A small tracked robot of up to 400 kg carries each track on a welded frame. This is the frame's outer side, which holds the outer ends of the wheel axles. Datum: x forward from the body's rear wall, z up from the ground.
- Three roller axles, each held by an M10 screw: x 267, 351 and 435, z 66.
- Idler axle, 20 mm, z 133: it slides from x 568 to 598 for tensioning. A separate yoke takes the track's pull.
- Rear post, a folded channel: web x 210–218, inner bend radius 10; its flange laps this plate's outside to x 254 and is welded to it.
- Saddle: its 8 mm flange stands on this plate at z 133, x 314–446.
- The track's lower run lies at z 26, its upper at z 240.
- Worst load: the whole robot on one idler, half of it on this plate.
- 80 a year, in mud and grit.

Half of 400 kg is 2 kN, acting up at the idler. In 8 mm plate, the sloping neck ahead of the saddle, 54 mm across, sees 2,000 × 117 / (8 × 54² / 6) = 60 MPa. Even if the post alone held the plate, the stress beside it would be 2,000 × 344 / (8 × 83² / 6) = 75 MPa, so S355 has plenty left for knocks.

It is one flat laser-cut piece. The top edge runs straight at z = 133, so the saddle's flange sits on it edge to edge for welding. The rear end stops at x = 228, clear of the post's bend. Ahead of the saddle the plate steps up to surround the idler's slot, which is 20.3 mm wide with centres 30 mm apart.

The lower edge stays at z = 50, 24 mm above the track. Roller holes are 10.4 mm, close on M10, because they place the axles.

The model, in FreeCAD:

```python
"""Outer beam plate."""

import math
import FreeCAD as App
import Part
from FreeCAD import Vector

BEND_R = {3: 3, 4: 4, 5: 5, 6: 12, 8: 10}  # inner radius for each thickness
EDGE_BREAK = 0.3  # cut plates are tumbled or, if over 300 long, brushed by hand; the break is drawn on the large ones that a hand meets
TRACK_PITCH = 60
TEETH = 12
LINKS = 29
WHEELBASE = (LINKS - TEETH) * TRACK_PITCH / 2
AXLE_Z = 133
BAND_IN = 107
SPROCKET_X = 82
IDLER_X = SPROCKET_X + WHEELBASE
BEAM_T = 8
ROLLER_X = (267, 351, 435)
ROLLER_R = 40
ROLLER_Z = AXLE_Z - BAND_IN + ROLLER_R
AXLE_D = 20
POST_X = 210
IDLER_SLOT = (-24, 6)


def outline(*points, y=0):
    """A closed outline through points (x, z), or (x, z, r) where the corner is rounded."""
    ends, edges = [], []
    for before, here, after in zip(points[-1:] + points[:-1], points, points[1:] + points[:1]):
        p, r = Vector(here[0], y, here[1]), here[2] if len(here) > 2 else 0
        u = (Vector(before[0], y, before[1]) - p).normalize()
        v = (Vector(after[0], y, after[1]) - p).normalize()
        if r:
            half = u.getAngle(v) / 2
            reach = r / math.tan(half)
            middle = p + (u + v).normalize() * (r / math.sin(half) - r)
            ends.append((p + u * reach, middle, p + v * reach))
        else:
            ends.append((p, None, p))
    for (a, middle, b), (following, _, _) in zip(ends, ends[1:] + ends[:1]):
        if middle is not None:
            edges.append(Part.Arc(a, middle, b).toShape())
        if (following - b).Length > 1e-6:
            edges.append(Part.LineSegment(b, following).toShape())
    return Part.Face(Part.Wire(edges))


def slot(x, z, length, width, y):
    """A slot along x, with its length between the centres of its ends."""
    h, r = length / 2, width / 2
    a, b = Vector(x - h, y, z - r), Vector(x + h, y, z - r)
    c, d = Vector(x + h, y, z + r), Vector(x - h, y, z + r)
    return Part.Face(Part.Wire([
        Part.LineSegment(a, b).toShape(),
        Part.Arc(b, Vector(x + h + r, y, z), c).toShape(),
        Part.LineSegment(c, d).toShape(),
        Part.Arc(d, Vector(x - h - r, y, z), a).toShape(),
    ]))


rear = POST_X + BEAM_T + BEND_R[BEAM_T]
low = ROLLER_Z - 16

plate = outline((rear, low + 4), (ROLLER_X[0] - 15, low, 10), (ROLLER_X[-1] + 15, low, 15), (498, 94, 20), (630, 94, 14), (622, 162, 14), (503, 168, 20),
                (460, AXLE_Z, 10), (rear, AXLE_Z), y=-BEAM_T / 2).extrude(Vector(0, BEAM_T, 0))

# break the outer edges of both sides; the holes stay sharp
rims = [e for e in plate.Edges if abs(e.CenterOfMass.y) > BEAM_T / 2 - 0.01]
plate = plate.makeChamfer(EDGE_BREAK, rims)

through = BEAM_T + 2
holes = [Part.makeCylinder(10.4 / 2, through, Vector(x, -through / 2, ROLLER_Z), Vector(0, 1, 0)) for x in ROLLER_X]
holes.append(slot(IDLER_X + sum(IDLER_SLOT) / 2, AXLE_Z, IDLER_SLOT[1] - IDLER_SLOT[0], AXLE_D + 0.3,
                  -through / 2).extrude(Vector(0, through, 0)))
for hole in holes:
    plate = plate.cut(hole)

result = plate
Part.show(result)
```
